- Joins a drone's pusher motor to the end of its tail cone.
- Datum: the rear end face of a phenolic sleeve bonded in the cone. The sleeve is 43.1 mm inside, 47.2 mm outside and 25 mm deep, with a 0.4 mm chamfer at the mouth of its bore.
- The sleeve stands 0.5 mm proud of the thin plastic skin, which is 50 mm across there and mustn't carry thrust.
- Four radial 3.4 mm holes in the sleeve, 8.5 mm in from its end, at 45° to the vertical, for M3 screws.
- Motor: 49 mm across, four M4 threads 7 mm deep on a 30 mm circle, one of them at the top. Its screws come from the cone's side.
- Thrust 60 N forward, torque 1.8 N m at peak; the motor runs warm.
- 150 aircraft a year, one each.

The thrust pushes forward, so it should press on a shoulder and not hang on screws. I turn a plug with a lip from aluminium 6061-T6, which also spreads the motor's heat.

The plug is 43 mm across, 0.1 mm under the sleeve's bore, and 12.5 mm deep. The lip is 1.5 mm thick and 50 mm across, flush with the cone. It bears on the sleeve's end, about 236 mm², at 0.25 MPa, and stays clear of the skin.

Four radial M3 threads, 8.5 mm in, keep the plug from turning or coming out. At 1.8 N m each screw takes 1.8 / 0.0215 / 4 = 21 N.

The motor's four 4.5 mm holes lie on the 30 mm circle, turned 45° from the radial threads so that they don't meet. Plug and lip are 14 mm thick together, so M4 x 20 screws reach 6 mm into the motor. A 20 mm bore takes out the middle.

The model, in OpenSCAD:

```openscad
// Pusher mount. A plug in the sleeve, with a lip that bears on its end; z points aft.

$fn = 96;

TAIL_END = 1260;
TAIL_R = 25;
PUSHER_BOLTS = 30;
SLEEVE_PROUD = 0.5;
CUP_D = 43;
CUP_DEPTH = 12.5;
CUP_LIP = 1.5;
CUP_BORE = 20;
CUP_SCREW_Y = 1252;

r = CUP_D / 2;
eps = 0.1;

module cup_body() {
    rotate_extrude()
        polygon([
            [CUP_BORE / 2, CUP_LIP],
            [CUP_BORE / 2, -CUP_DEPTH],
            [r - 0.5, -CUP_DEPTH],
            [r, 0.5 - CUP_DEPTH],
            [r, 0],
            [TAIL_R, 0],
            [TAIL_R, CUP_LIP]
        ]);
}

module cup_taps() {
    for (angle = [45 : 90 : 315])
        rotate([0, 0, angle])
            translate([CUP_BORE / 2 - 1, 0, CUP_SCREW_Y - TAIL_END - SLEEVE_PROUD])
                rotate([0, 90, 0])
                    cylinder(r = 1.5, h = (CUP_D - CUP_BORE) / 2 + 1 + eps);  // M3
}

difference() {
    cup_body();

    // 4 x M4 on a 30 mm circle, as on outrunners with a 41 mm stator
    for (angle = [0 : 90 : 270])
        rotate([0, 0, angle])
            translate([PUSHER_BOLTS / 2, 0, -CUP_DEPTH - eps])
                cylinder(r = 2.25, h = CUP_DEPTH + CUP_LIP + 2 * eps);

    cup_taps();
}
```
